Under the outlet plate of a fertilizer spreader, a 3 mm stainless steel shutter with a 56.5 mm hole turns through 40 degrees. The part wanted here guides that shutter and holds it up. It fixes to the outlet plate, which is 2 mm thick and has a 34 mm centre hole and three 5.5 mm holes on a 44 mm circle for M5 x 20 screws and lock nuts. A 29.5 mm shaft swings through the middle without touching. Granules fall through openings that begin 50 mm from the axis. There is no lubrication, and fertilizer dust gets everywhere. 800 a year.

Dry sliding against stainless steel in corrosive dust suggests acetal, which needs no grease and does not swell much when wet.

The ring has two steps. A 56 mm spigot, 3.5 mm high, centres the shutter with 0.5 mm of clearance on diameter. A 70 mm flange below carries it on a lap of nearly 7 mm. With a 3 mm shutter that leaves 0.5 mm of play up and down, enough for dust to work out without jamming. The flange ends 15 mm inside the granules' path.

The 34 mm bore matches the plate above and clears the shaft by 2.25 mm all round. The flange is 4.5 mm thick, so the whole ring is 8 mm, and the M5 x 20 screws still pass fully through their nuts.

A solid section like this would sink if moulded. It is turned from bar and drilled in a jig, with no mould to pay for.

The model, in CadQuery:

```python
"""Plate ring."""

import cadquery as cq

DISH_Z = 262
RING_PCD = 44
SHUTTER_Z = DISH_Z - 3.3
RING_D = 56
RING_BORE = 34

PLATE_RING = [(RING_BORE / 2, -8), (35, -8), (35, SHUTTER_Z - DISH_Z - 0.2), (RING_D / 2, SHUTTER_Z - DISH_Z - 0.2), (RING_D / 2, 0), (RING_BORE / 2, 0)]

result = (
    cq.Workplane("XZ")
    .polyline(PLATE_RING)
    .close()
    .revolve(360, (0, 0, 0), (0, 1, 0))
    .faces(">Z")
    .workplane(origin=(0, 0, 0))
    .polarArray(RING_PCD / 2, 60, 360, 3)
    .hole(5.5)
)
```
